- The part carries a racing quadcopter's battery and recording camera, 300 g together, held by straps up to 25 mm wide.
- Coordinates from the frame centre, x right, y forward, in mm.
- It rests on six 5 mm standoffs, with M3 screws under 5.7 mm heads: (±14.75, 74), (±16.5, 24.2), (±14.25, −62).
- A 30 g landing presses 88 N, spread between the middle and rear standoffs.
- Below the front, a camera tilts up. Its lens, up to 20 wide, needs open view ahead of y = 62.
- The camera's two side plates, 1.5 thick, push up square tabs just under 6 long at x = ±16.6, y = 43.2 and 65.8.
- Propeller discs of 127 diameter are centred on (±83.4, ±71.7). Stay outside them in plan.
- An antenna socket, 1/4-36 thread, mounts near the rear edge.
- Low mass; 1,500 a year.

The 86 mm span under the battery sets the section. I cut a ladder from 1.5 mm carbon/epoxy twill, booked under the shop's phenolic laminate grade. Barrel-shaped slots leave two 5.75 mm rails, and 88 N spread along them gives 88 × 86 / 8 / 4.3 = 220 MPa against 600 MPa strength.

The plate is 35.5 mm wide over the ladder. At that width the middle screw holes would break through the edge, so a small ear of 3.1 mm radius swells round each and carries the whole screw head. Over the camera the plate widens to 39 mm, which leaves 0.4 mm to the propeller discs in plan.

A 22.5 mm notch from y = 61 forward opens the lens's view. Two 27.5 mm slots behind it take a strap for the recording camera. The tab slots have relieved ends so that square tabs seat, and a 6.5 mm hole takes the antenna socket. Everything is drilled and routed in one set-up.

CAD program (CadQuery, mm):

```python
"""Top plate. The battery deck: a ladder, with a notch over the camera bay."""

from math import sqrt
import cadquery as cq

CLEARANCE = 3.2  # ISO 273 close fit
TOP_T = 1.5
TIP_HOLE = (16.5, 24.2)
FRONT_POST = (14.75, 74)
REAR_POST = (14.25, -62)
TAB_SLOT = (1.7, 6)
TAB_RELIEF = (2.4, 1)
TAB_X = 16.6
TAB_YS = (43.2, 65.8)
REAR_EAR_R = 4.3
MID_EAR_R = 3.1
EAR_BLEND_R = 1.5
TOP_FRONT = 78.5
TOP_REAR = -79.5
TOP_W = 35.5
TOP_BAY_W = 39
BAY_FLARE = (26.5, 30.5)  # from the narrow to the wide part
FLARE_R = 6
TAIL_R = 55
TAIL_CORNER_R = 3
NOSE_R = 5
PRONG_R = 2
NOTCH_W = 22.5
NOTCH_Y = 61
BAY_WINDOW = (24.5, 14)
BAY_WINDOW_Y = 43.7
STRAP_SLOT = (27.5, 3)
STRAP_PITCH = 25.5
BARREL = (24, 10.5)
BARREL_END = 7.5
BARREL_FIRST_Y = 15.5
BARREL_PITCH = 12.6
BARRELS = 5
BARREL_REAR_Y = -51
TAIL_WINDOW = (16, 8)
TAIL_WINDOW_Y = -64.5
ANTENNA = (-8.5, -74)
ANTENNA_D = 6.5  # SMA bulkhead socket, 1/4-36
CORNER_R = 1


def both_sides(*points):
    return [(side * x, y) for x, y in points for side in (1, -1)]


def nearest(body, points):
    """The body's upright edges that lie nearest to the points."""
    upright = body.edges("|Z")
    return [upright.edges(cq.selectors.NearestToPointSelector((x, y, TOP_T / 2))).val() for x, y in points]


def ear_reach(post, radius, width):
    """Half the length of edge that an ear takes up on a plate of that width."""
    return sqrt(radius**2 - (width / 2 - post[0]) ** 2)


LONG_POSTS = both_sides(FRONT_POST, REAR_POST)
SHORT_POSTS = both_sides(TIP_HOLE)
TAB_SLOTS = both_sides(*[(TAB_X, y) for y in TAB_YS])
BARREL_YS = [BARREL_FIRST_Y - k * BARREL_PITCH for k in range(BARRELS)] + [BARREL_REAR_Y]


def tab_slot():
    """A slot with a relief at each end, so that a square tab seats."""
    length = TAB_SLOT[1] - TAB_RELIEF[1]
    reliefs = (
        cq.Workplane("XY")
        .pushPoints([(0, length / 2), (0, -length / 2)])
        .slot2D(*TAB_RELIEF)
        .extrude(TOP_T)
    )
    return cq.Workplane("XY").rect(TAB_SLOT[0], length).extrude(TOP_T).union(reliefs)


def barrel_slot():
    """A lightening slot with bowed long sides."""
    x, y = BARREL[0] / 2, BARREL_END / 2
    return (
        cq.Workplane("XY")
        .moveTo(-x, y)
        .threePointArc((0, BARREL[1] / 2), (x, y))
        .lineTo(x, -y)
        .threePointArc((0, -BARREL[1] / 2), (-x, -y))
        .close()
        .extrude(TOP_T)
        .edges("|Z")
        .fillet(CORNER_R)
    )


tab, barrel = tab_slot(), barrel_slot()
tail_y = TOP_REAR + TAIL_R - sqrt(TAIL_R**2 - (TOP_W / 2) ** 2)
tail = (TOP_W / 2, tail_y)
flare = [(TOP_W / 2, BAY_FLARE[0]), (TOP_BAY_W / 2, BAY_FLARE[1])]
nose, prong, notch = (TOP_BAY_W / 2, TOP_FRONT), (NOTCH_W / 2, TOP_FRONT), (NOTCH_W / 2, NOTCH_Y)

right = [tail, *flare, nose, prong, notch]
left = [(-x, y) for x, y in reversed(right)]
outline = cq.Workplane("XY").moveTo(*tail)
for point in right[1:] + left:
    outline = outline.lineTo(*point)
plate = outline.threePointArc((0, TOP_REAR), tail).close().extrude(TOP_T)

for corner, radius in ((flare[1], FLARE_R), (nose, NOSE_R), (prong, PRONG_R), (notch, CORNER_R), (tail, TAIL_CORNER_R)):
    plate = plate.newObject(nearest(plate, both_sides(corner))).fillet(radius)

for post, radius in ((REAR_POST, REAR_EAR_R), (TIP_HOLE, MID_EAR_R)):
    plate = plate.union(cq.Workplane("XY").pushPoints(both_sides(post)).circle(radius).extrude(TOP_T))
    ends = [(TOP_W / 2, post[1] + way * ear_reach(post, radius, TOP_W)) for way in (1, -1)]
    plate = plate.newObject(nearest(plate, both_sides(*ends))).fillet(EAR_BLEND_R)

windows = (
    cq.Workplane("XY")
    .pushPoints([(0, BAY_WINDOW_Y)])
    .rect(*BAY_WINDOW)
    .pushPoints([(0, BAY_WINDOW_Y + side * STRAP_PITCH / 2) for side in (1, -1)])
    .rect(*STRAP_SLOT)
    .pushPoints([(0, TAIL_WINDOW_Y)])
    .rect(*TAIL_WINDOW)
    .extrude(TOP_T)
    .edges("|Z")
    .fillet(CORNER_R)
)
plate = plate.cut(windows)
for y in BARREL_YS:
    plate = plate.cut(barrel.translate((0, y, 0)))
for x, y in TAB_SLOTS:
    plate = plate.cut(tab.translate((x, y, 0)))

plate = plate.faces(">Z").workplane(origin=(0, 0, TOP_T)).pushPoints([ANTENNA]).hole(ANTENNA_D)
plate = plate.faces(">Z").workplane(origin=(0, 0, TOP_T)).pushPoints(LONG_POSTS + SHORT_POSTS).hole(CLEARANCE)

result = plate
```
